Six posts hold a drone's equipment deck 30 mm above its hub plate. Both plates are 1.6 mm thick with 3.2 mm holes, and M3 x 6 screws enter each post from outside through them. The deck's load reaches 33 N at full power, and whoever removes the deck must be able to keep a post from turning with its screw; 18,000 posts are needed a year, for outdoor use.

The load is trivial: even if one post took all 33 N, its thinnest section, the 12.6 mm² ring round the thread at its chamfered end, would see about 2.6 MPa. Threads and handling set the size instead.

Hexagon bar in 6061-T6, 5 mm across flats, gives a spanner its grip and leaves 1 mm of metal outside an M3 thread. Each end is tapped 5.2 mm deep. A 6 mm screw through a 1.6 mm plate reaches in 4.4 mm, so it never bottoms before the plate is tight.

The middle does nothing for the threads, so it is turned down to 4.4 mm to save mass. This waist starts 6.5 mm from each end, beyond the thread, after a short ramp. The end corners are chamfered, and the post is cut to 30 mm and tumbled.

CAD program (FreeCAD, mm):

```python
"""Standoff."""

import math
import FreeCAD as App
import Part
from FreeCAD import Vector

M3 = 3
THREAD_DEPTH = 5.2
STANDOFF_L, STANDOFF_AF, STANDOFF_HEX_L, STANDOFF_WAIST_D, STANDOFF_RAMP = 30, 5, 6.5, 4.4, 1.5


def hexagon_bar(af, length, waist=()):
    """Hexagon bar along z with chamfered corners at its ends; waist: (radius, z) of the lower half."""
    corner = af / math.sqrt(3) + 0.1
    half = [(0, 0), (af / 2, 0), (corner, corner - af / 2), *waist]

    radius = af / math.sqrt(3)
    angles = [math.radians(60 * i) for i in range(6)]
    hexagon = [Vector(radius * math.cos(a), radius * math.sin(a), 0) for a in angles]
    bar = Part.Face(Part.makePolygon(hexagon + hexagon[:1])).extrude(Vector(0, 0, length))

    # Profile through the middle of a flat, so that the seam stays clear of the corners
    points = [Vector(0, r, z) for r, z in half + [(r, length - z) for r, z in reversed(half)]]
    profile = Part.Face(Part.makePolygon(points + points[:1]))
    turned = profile.revolve(Vector(0, 0, 0), Vector(0, 0, 1), 360)
    return bar.common(turned).removeSplitter()


STANDOFF_WAIST = [(STANDOFF_AF / math.sqrt(3) + 0.1, STANDOFF_HEX_L - STANDOFF_RAMP), (STANDOFF_WAIST_D / 2, STANDOFF_HEX_L)]

standoff = hexagon_bar(STANDOFF_AF, STANDOFF_L, STANDOFF_WAIST)
for z in (STANDOFF_L - THREAD_DEPTH, 0):
    standoff = standoff.cut(Part.makeCylinder(M3 / 2, THREAD_DEPTH, Vector(0, 0, z)))

result = standoff
Part.show(result)
```
